This part passes a robot joint's torque from the gear to the next link and measures it with strain gauges, while up to 600 N m of tilting must not disturb the reading. From the output bearing's face (85 mm bore, 113 mm pilot, eight M5 threads on a 100 mm circle) the gear cup's boss stands 9.5 mm higher, 52 mm across, with a 20 mm spigot, a 0.2 mm friction shim, eight M6 threads in pairs on a 40 mm circle and three 5 mm dowels on a 43 mm circle. The link has a 144 mm bore and seats 21.5 mm above that face, held by eight M5 screws along the axis on a 132 mm circle in some joints and by eight M6 screws at 45 degrees from outside in others; a 3 mm dowel on the 132 mm circle, standing 3 mm out of the part, clocks the link. Leads pass through a 15 mm way, lined with a bush 18 mm across. Torque peaks at 320 N m, or 460 in a braked stop, and 200 are needed a year.

Torque and tilting need separate paths. A solid rim, 12 mm thick, stands on the bearing and carries the link; a 55 mm hub sits on the cup; only four spokes join them, so they see the gear's torque.

The spokes are 9 mm wide and 11.8 mm deep. At 320 N m each has about 18 N m at its root: 18,000 / (11.8 × 9² / 6) = 113 MPa, and about 160 in a braked stop. That strains the gauges well and stays far below yield in 7075-T6. The gauges sit on both flanks next to the hub, where a spoke bends most. Each spoke also has a 3 mm hole.

The ring is turned for its pilots, then milled. The hub is set back 0.2 mm for the shim. Its dowel holes are reamed to 4.98 mm, since only the fit keeps the dowels in.

The rim has M5 threads for one kind of joint, and flats and 6.6 mm holes at 45 degrees for the other, so one part serves both.

The part in CadQuery (millimetres):

```python
"""Torque ring 32. A hub on the gear's cup, four pierced spokes that carry the gauges, and a solid rim between the output bearing and the next link.

The rim has eight flats on its lower edge, for the heads of the slanting screws. The output bearing's face is z = 37, and z points to the next link."""

import math
import cadquery as cq

RIM_FIT = 0.12
BOND = 0.04
GEAR_FIT = 0.02  # play of the pilots that centre gear, bearings, brake and encoder
LEAD_IN = 0.5
CLEARANCE = {5: 5.5, 6: 6.6}
HEAD = {5: 8.5, 6: 10}

# z runs from the link's ledge toward the output
screw = 5
gear_circle = 132
flange_t = 14
collar_t = 2
spline_t = 5
cup_d = 82
boss_t = 10
boss_circle = 40
boss_screw = 6
boss_screw_l = 16
boss_pin_circle = 43  # of the dowels between cup and hub
boss_pin_hole = 4.98  # in the hub, reamed under size: the fit alone keeps them in
race_d = 114
race_w = 16
race_step = 2  # of the inner ring over the outer
output_circle = 100
rim_z = 46.5
rim_t = 12
hub_d = 55
window_corner = 3
spoke_w = 9
spoke_eye = 3
ring_d = 144
tube_bore = 15
tube_seat = 17

SHIM_T = 0.2
BOSS_SPIGOT = 1.5
BUSH_L = 2

race_top = flange_t + spline_t + race_w
output_z = race_top + race_step
output_pilot = race_d - 1
boss_z = rim_z - boss_t
hub_z = rim_z + SHIM_T
top = rim_z + rim_t
window_d = cup_d + 3  # also the bore of the output bearing
boss_pilot = tube_seat + 3
bush_d = tube_bore + 3
eye_circle = (hub_d + window_d) / 2 + 1

CLOCK_PIN, CLOCK_PIN_L, CLOCK_PIN_OUT, CLOCK_PIN_ANGLE = 3, 8, 3, 191.25  # one dowel clocks the next link on its torque ring
RIM_ANGLES, RADIAL_ANGLES = [45 * k for k in range(8)], [22.5 + 45 * k for k in range(8)]
BOSS_ANGLES = [90 * k + side * 19 for k in range(4) for side in (-1, 1)]  # a pair of screws at each spoke
BOSS_PIN_ANGLES = (45, 135, 225)  # the fourth place stays empty, so that the ring fits the cup one way only

# Slanting screws come from outside: at 45 degrees through the torque ring's rim, into a web behind it.
slant_screw = 6
inset = 3.8  # of a head's middle, from the rim's lower edge: both in and up
slant_grip = (rim_t - inset) * math.sqrt(2)  # a slanting screw's length in the ring


def around(circle, angles):
    """Places on a bolt circle."""
    return [(circle / 2 * math.cos(math.radians(a)), circle / 2 * math.sin(math.radians(a))) for a in angles]


foot, rim = output_pilot / 2 + collar_t, (ring_d - RIM_FIT) / 2
low, floor = race_top + 0.5, rim_z + BOSS_SPIGOT + 0.5
outside = [(foot, low), (foot, rim_z - LEAD_IN), (foot + LEAD_IN, rim_z), (rim, rim_z), (rim, top - LEAD_IN), (rim - LEAD_IN, top)]

# From the rear: pilots on the output bearing's inner ring and on the cup's boss, the way for the leads, the seat of their bush.
race, cup, boss = (output_pilot + GEAR_FIT) / 2, window_d / 2, (boss_pilot + GEAR_FIT) / 2
way, bush = tube_bore / 2 + 0.5, (bush_d + BOND) / 2
inside = [(race + 0.3, low), (race, low + 0.3), (race, output_z), (cup, output_z), (cup, hub_z), (boss + 0.3, hub_z), (boss, hub_z + 0.3), (boss, floor), (way, floor),
          (way, top - BUSH_L), (bush, top - BUSH_L), (bush, top)]

sensor = cq.Workplane("XZ").polyline(outside + inside[::-1]).close().revolve(360, (0, 0, 0), (0, 1, 0))

# windows between the spokes
windows = (
    cq.Workplane("XY", origin=(0, 0, rim_z))
    .circle(window_d / 2 - 0.2)
    .circle(hub_d / 2)
    .extrude(rim_t)
    .cut(cq.Workplane("XY", origin=(0, 0, top)).rect(ring_d, spoke_w).extrude(-rim_t))
    .cut(cq.Workplane("XY", origin=(0, 0, top)).rect(spoke_w, ring_d).extrude(-rim_t))
    .edges("|Z")
    .fillet(window_corner)
)
sensor = sensor.cut(windows)

# screws to the output bearing and to the cup, the spokes' eyes, threads for the next link, the cup's dowels, and the next link's dowel
sensor = (
    sensor.faces(">Z")
    .workplane(origin=(0, 0, top))
    .pushPoints(around(output_circle, RADIAL_ANGLES))
    .cboreHole(CLEARANCE[screw], HEAD[screw] + 0.5, screw + 0.5)
    .pushPoints(around(boss_circle, BOSS_ANGLES))
    .cboreHole(CLEARANCE[boss_screw], HEAD[boss_screw] + 0.5, top - boss_z - boss_screw_l)
    .pushPoints(around(eye_circle, (0, 90, 180, 270)))
    .hole(spoke_eye)
    .pushPoints(around(gear_circle, RIM_ANGLES))
    .hole(screw)
    .pushPoints(around(boss_pin_circle, BOSS_PIN_ANGLES))
    .hole(boss_pin_hole)
    .pushPoints(around(gear_circle, [CLOCK_PIN_ANGLE]))
    .hole(CLOCK_PIN, CLOCK_PIN_L - CLOCK_PIN_OUT)
)

# flats and holes for the slanting screws; the seat's z points out of the heads
seat = cq.Plane(origin=(ring_d / 2 - inset, 0, rim_z + inset), xDir=(-1, 0, -1), normal=(1, 0, -1))
bore = CLEARANCE[slant_screw]
flat = cq.Workplane(seat).rect(4 * inset, ring_d / 2).extrude(rim_t)
shank = cq.Workplane(seat).circle(bore / 2).extrude(-(slant_grip + bore / 2 + 0.2))
slant = flat.union(shank)
for angle in RADIAL_ANGLES:
    sensor = sensor.cut(slant.rotate((0, 0, 0), (0, 0, 1), angle))

result = sensor
```
